A show robot's eye looks left and right by 30° behind a lid whose inside is a sphere of 14.5 mm radius about the eye's centre. From behind comes a fixed stalk, 5 mm wide and 3 high, which ends 2.6 mm in front of the centre, has its front corners rounded to 2 mm and has an upright 2.1 mm hole at the centre; a push link 1 mm thick, with a 5 mm eye and a 3.2 mm shank, works on a 2 mm pin 7.5 mm to the side, with up to 46 N at the ends of the swing. The coloured iris is a separate disc of 14 mm diameter, 1.5 mm thick at its rim, with its front on the eyeball's sphere. Guests stand close and see the white; each figure has two, so 120 a year.

Seen from close by, the white must be smooth, so I print it in tinted resin, which shows less grain than sintered nylon.

The radius is 14 mm, which leaves 0.5 mm to the lid. Stalk and link both enter a slot 3.6 mm high from behind, 0.3 mm clear of the stalk above and below. The slot widens to the rear so that the ball can swing 30° each way. The ball ends 2.5 mm behind its centre.

Two upright holes, reamed to 1.98, grip 2 mm dowels. One is the pivot, and the other takes the link. The link's dowel, 20 mm long, is held over 16.4 mm, so 46 N presses on the resin with 46 / (2 × 16.4) = 1.4 MPa.

In front, a flat-bottomed recess of 14.1 mm takes the iris, which is glued in flush. The slot is symmetrical above and below, so the same eyeball turned over fits the other side.

CAD program (FreeCAD, mm):

```python
"""Eyeball."""

import math

import FreeCAD as App
import Part
from FreeCAD import Vector

BACK = Vector(0, 1, 0)
FAR = 600
SLIDE = 0.3  # gap above and below the stalk
NIP = 0.02
EYE_R = 14
IRIS_D = 14
FACE_PIN_D = 2
STALK_T = 3
GAZE_ARM = 7.5


def prism(low, high, corners):
    """Extrudes an outline along z, from corners (x, y) or (x, y, radius)."""
    points = [Vector(c[0], c[1], low) for c in corners]
    solid = Part.Face(Part.makePolygon(points + points[:1])).extrude(Vector(0, 0, high - low))
    for radius in sorted({c[2] for c in corners if len(c) == 3}):
        middles = [Vector(c[0], c[1], (low + high) / 2) for c in corners if c[2:] == (radius,)]
        edges = [e for e in solid.Edges if any(e.CenterOfMass.distanceToPoint(m) < 1e-4 for m in middles)]
        solid = solid.makeFillet(radius, edges)
    return solid


IRIS_Y = -math.sqrt(EYE_R ** 2 - (IRIS_D / 2) ** 2)

eye = Part.makeSphere(EYE_R, Vector(0, 0, 0), BACK)
eye = eye.cut(Part.makeBox(2 * FAR, FAR - 2.5, 2 * FAR, Vector(-FAR, 2.5, -FAR)))
eye = eye.cut(prism(-STALK_T / 2 - SLIDE, STALK_T / 2 + SLIDE, [(-6, 3), (-3.5, -3.5, 2), (3, -3.5), (7, -4.5, 2), (12, -2, 2), (12, 3)]))
eye = eye.cut(Part.makeCylinder((IRIS_D + 0.1) / 2, IRIS_Y + 1.5 + 20, Vector(0, -20, 0), BACK))
for x in (0, GAZE_ARM):
    eye = eye.cut(Part.makeCylinder((FACE_PIN_D - NIP) / 2, 40, Vector(x, 0, -20)))

result = eye
Part.show(result)
```
